- Last housing of a camera robot arm: it hangs on the fifth joint, holds the sixth, and carries a cap with a control board. 300 a year.
- Datum: crossing of the fifth axis (x) and the sixth (y); the camera is toward −y.
- Fifth joint, on the −x side: output face at x = −37, six M4 threads on a 24 mm circle, a 2 mm dowel on that circle, tube head 14.96 mm across and 5 mm long. A 54 mm body turns round it; the neighbouring 70 mm barrel ends at x = −57. A seam ring, 65.3 mm across, is bonded 3 mm deep into this housing's rim and reaches under that barrel.
- Sixth joint, inserted from −y: a 64 mm flange bears at y = −24, with a 53.6 mm body behind, eight M2.5 screws on a 59 mm circle and a 2.5 mm dowel. Its leads reach y = 45. The barrel ends at y = −44.
- The cap sits at y = 50 on two M2 screws at z = ±24.75. It lifts off along +y, and its apron covers the +x side down to y = −18.
- Payload: 49 N at y = −141. Peak joint torque: 28 Nm.

The payload puts 49 N × 0.141 m = 6.9 Nm on the fifth joint, and the drive can reach 28 Nm. Those are small loads for a 70 mm casting, so access sets the form.

- A356, sand-cast with cores and a 3.5 mm wall; a die would not pay at this volume. Round the joints the machined bores leave 2.8 mm, and the seam ring's seat 2.3 mm.
- The top is open, so the sixth joint's plugs are reached once the cap is off.
- The +x side is open above y = −18. Through it a key reaches the fifth joint's M4 screws, which lie 12 mm from the axis in a 5 mm web. They are tightened before the sixth joint goes in, and it must come out again before they can be loosened, as it stands in the key's way.
- The edge of that opening leans by 2°. The apron therefore comes free as soon as the cap starts to lift, instead of rubbing all the way.
- The sixth joint sits in a 6 mm seat ring, bored 53.7 mm and tapped for eight M2.5 screws.
- Two posts at the top, 8 mm wide and tied to the wall, take the cap's M2 screws.

The part in CadQuery (millimetres):

```python
"""Wrist 2."""

import math
import cadquery as cq

WRIST_LENGTH = 120
A5_SEAM = 63
A6_SEAM = 44
SEAM_GAP = 0.6
CLEAR = {2.5: 2.9, 4: 4.5}
SLIP = 0.04
EASY = 0.1
REACH_OUT, TIP_ROOM = 20, 2.5  # the output face stands so far out of its link
EIGHT = (30, 60, 120, 150, 210, 240, 300, 330)
CASE_ANGLES = (0, 180)
DOWEL_ANGLE = 90
SEAM_SEAT = 3

# The small joint
RADIUS = 35  # of the link's barrel
SOCKET_D = 64.4  # bore of the next link's cup
MOUTH_D = 64.4
SEAM_D = SOCKET_D + 1
SCREW, CIRCLE, DOWEL = 2.5, 59, 2.5  # screws into the link
OUT_SCREW, OUT_CIRCLE, OUT_COUNT, OUT_DOWEL, WEB = 4, 24, 6, 2, 5  # screws into the output, web of the next link
SEAT, RING_T = 40, 6  # depth of the link's seat ring and its thickness
CASING_D = 53.6
HEAD_D = 15

ROUND = math.sqrt(0.5)
WRIST_2_FACE = A5_SEAM + SEAM_GAP - WRIST_LENGTH
CAP_RIM = 50
APRON_END = -18
STEP_R = 8
STEP_DRAFT = 3
POST_DEPTH = 9
APRON_TILT = 2
WALL = 3.5
COVER_SCREW = 2
SPINE_R = 28
TURN_STEPS = 16
CAP_SCREWS = ((0, 24.75), (0, -24.75))

SEAT_PLANE = cq.Plane((0, -A6_SEAM - REACH_OUT, 0), (1, 0, 0), (0, 1, 0))
CUP_PLANE = cq.Plane((A5_SEAM + REACH_OUT - WRIST_LENGTH, 0, 0), (0, 1, 0), (-1, 0, 0))


def polar(radius, *angles):
    return [(radius * math.cos(math.radians(a)), radius * math.sin(math.radians(a))) for a in angles]


def outline(rows):
    """The corners (radius, z) of a turned section from rows of diameter, z and, where the edge is broken, its chamfer."""
    points, corners = [cq.Vector(row[0] / 2, row[1], 0) for row in rows], []
    for k, row in enumerate(rows):
        near = (points[k - 1], points[(k + 1) % len(rows)])
        corners += [points[k] + (p - points[k]).normalized() * row[2] for p in near] if len(row) > 2 else [points[k]]
    return [(p.x, p.y) for p in corners]


def turned(rows):
    """A section revolved about Z."""
    return cq.Workplane("XZ").polyline(outline(rows)).close().revolve(360, (0, 0, 0), (0, 1, 0))


def placed(body, plane):
    return cq.Workplane(obj=body.val().moved(cq.Location(plane)))


def quarter(section, width):
    """A quarter of an ellipse from the crest to the top over the spine."""
    spine, crest = section
    arm = crest - spine
    return cq.Edge.makeEllipse(arm.Length, width, spine, arm.cross(cq.Vector(0, 0, 1)), arm, 0, 90)


def wedge(section, width):
    """The quarter closed along the spine and the XY plane."""
    spine, crest = section
    top = spine + cq.Vector(0, 0, width)
    return cq.Wire.assembleEdges([quarter(section, width), cq.Edge.makeLine(top, spine), cq.Edge.makeLine(spine, crest)])


def patch(sections, width):
    """The outer face over a row of sections, above the XY plane."""
    spine, crest = sections[len(sections) // 2]
    spot = spine + (crest - spine) * ROUND + cq.Vector(0, 0, width * ROUND)
    vertex = cq.Vertex.makeVertex(*spot.toTuple())
    body = cq.Solid.makeLoft([wedge(section, width) for section in sections])
    return min(body.Faces(), key=lambda face: face.distance(vertex))


def toward(corner, other, crest_r):
    """The section at which a rounded corner runs out into a straight run."""
    return tuple(a + (b - a).normalized() * r for a, b, r in zip(corner, other, (SPINE_R, crest_r)))


def between(start, corner, end, t):
    """A section within a rounded corner."""
    u, v, w = (1 - t) ** 2, 2 * t * (1 - t) * ROUND, t ** 2
    return tuple((a * u + b * v + c * w) * (1 / (u + v + w)) for a, b, c in zip(start, corner, end))


def flat(edges):
    return cq.Face.makeFromWires(cq.Wire.combine(edges, 1e-4)[0])


def skin(wall=0.0, longer=0.0):
    """The link's outer body or, with a wall, the room inside it."""
    width = RADIUS - wall
    low, high, face = -A6_SEAM - longer, CAP_RIM + longer, WRIST_2_FACE - longer
    # half tubes, each with three stations of spine and crest, and the crest's radius at the corner
    tubes = (
        (((0, low), (width, low)), ((0, 0), (width, 0)), ((0, high), (width, high)), 28),
        (((0, low), (-width, low)), ((0, 0), (-width, -width)), ((face, 0), (face, -width)), 8.5 + wall),
        (((0, high), (-width, high)), ((0, 0), (-width, width)), ((face, 0), (face, width)), 13 + wall),
    )
    upper, top, ends = [], [], {}
    for *stations, crest_r in tubes:
        first, corner, last = [tuple(cq.Vector(x, y, 0) for x, y in station) for station in stations]
        start, end = toward(corner, first, crest_r), toward(corner, last, crest_r)
        turn = patch([start, *[between(start, corner, end, k / TURN_STEPS) for k in range(1, TURN_STEPS)], end], width)
        upper.append(turn)
        top.append(cq.Workplane(obj=turn).edges(">Z").val())
        for station, outer, inner in ((stations[0], first, start), (stations[2], last, end)):
            middle = tuple((a + b) * 0.5 for a, b in zip(outer, inner))
            run = patch([outer, middle, inner], width)
            upper.append(run)
            centre = quarter(outer, width).Center().toTuple()
            rim = cq.Workplane(obj=run).edges(cq.selectors.NearestToPointSelector(centre)).val()
            ends.setdefault(station[0], []).extend([rim, rim.mirror("XY")])
    upper.append(flat(top))
    faces = [*upper, *[f.mirror("XY") for f in upper], *[flat(edges) for edges in ends.values()]]
    return cq.Workplane(obj=cq.Solid.makeSolid(cq.Shell.makeShell(faces)))


def opening():
    """All that lies on the cover's side of the rim: along the rim to the step, round the step's corner, and up its drafted wall."""
    far, high = 600, 120
    tilt = math.radians(APRON_TILT)
    side = cq.Plane((10, 0, 0), (-math.sin(tilt), math.cos(tilt), 0), (0, 0, -1))
    foot = side.toWorldCoords((APRON_END, 0, 0))
    return (
        cq.Workplane(side)
        .polyline([(APRON_END, 0), (APRON_END - high * math.tan(math.radians(STEP_DRAFT)), high), (far, high), (far, 0)])
        .close()
        .extrude(100, both=True)
        .edges(cq.selectors.NearestToPointSelector(foot.toTuple()))
        .fillet(STEP_R)
    )


def seat_cut():
    """The bore that takes a cartridge: mouth, seat and pilot, with its screw holes."""
    pilot, through = CASING_D + EASY, SEAT + RING_T + 1
    cut = turned([(0, 0), (MOUTH_D + 1, 0), (MOUTH_D + 1, REACH_OUT), (MOUTH_D, REACH_OUT + 0.5), (MOUTH_D, SEAT),
                  (pilot, SEAT, 0.5), (pilot, through), (0, through)])
    for angles, d in ((EIGHT, SCREW), ((DOWEL_ANGLE,), DOWEL + 0.02)):
        cut = cut.union(
            cq.Workplane("XY", origin=(0, 0, SEAT - 1)).pushPoints(polar(CIRCLE / 2, *angles)).circle(d / 2).extrude(RING_T + 1.5)
        )
    # room for the tips of the two closing screws
    d, depth = CLEAR[SCREW], 1 + TIP_ROOM
    tip = turned([(0, 0), (d, 0), (d, depth), (0, depth + 0.18 * d)])
    for x, y in polar(CIRCLE / 2, *CASE_ANGLES):
        cut = cut.union(tip.translate((x, y, SEAT - 1)))
    return placed(cut, SEAT_PLANE)


def cup_cut():
    """The cup that goes over a gear's output, the pilot in its web and the seat of the seam ring in its rim."""
    pilot, face = HEAD_D + SLIP, REACH_OUT - SEAM_GAP
    cut = turned([(0, -WEB - 1), (pilot, -WEB - 1), (pilot, 0, 0.5), (SOCKET_D, 0), (SOCKET_D, face - SEAM_SEAT),
                  (SEAM_D, face - SEAM_SEAT), (SEAM_D, face - 0.5), (SEAM_D + 1, face), (SEAM_D + 1, face + 5), (0, face + 5)])
    out_angles = [(k + 0.5) * 360 / OUT_COUNT for k in range(OUT_COUNT)]
    for angles, d in ((out_angles, CLEAR[OUT_SCREW]), ((0,), OUT_DOWEL + 0.02)):
        cut = cut.union(
            cq.Workplane("XY", origin=(0, 0, 1)).pushPoints(polar(OUT_CIRCLE / 2, *angles)).circle(d / 2).extrude(-WEB - 1.5)
        )
    return placed(cut, CUP_PLANE)


def cap_plane(y):
    return cq.Workplane(cq.Plane((0, y, 0), (1, 0, 0), (0, 1, 0)))


def hollow():
    """The room in the casting, less its seat ring, web and screw posts."""
    ring = cq.Workplane(SEAT_PLANE).circle(RADIUS + 1).extrude(SEAT + RING_T)
    web = cq.Workplane(CUP_PLANE).workplane(offset=-WEB).circle(RADIUS + 3).extrude(REACH_OUT + 2 * WEB)
    # screw posts, each tied to the nearest wall
    posts = (
        cap_plane(CAP_RIM + 3)
        .pushPoints([(x, y + math.copysign(12, y)) for x, y in CAP_SCREWS])
        .slot2D(32, 8, 90)
        .extrude(-POST_DEPTH)
    )
    return skin(WALL, 4).cut(ring).cut(web).cut(posts)


casting = skin().cut(hollow()).cut(opening()).cut(seat_cut()).cut(cup_cut())
casting = casting.cut(cap_plane(CAP_RIM).pushPoints(CAP_SCREWS).circle(COVER_SCREW / 2).extrude(-POST_DEPTH))

result = casting
```
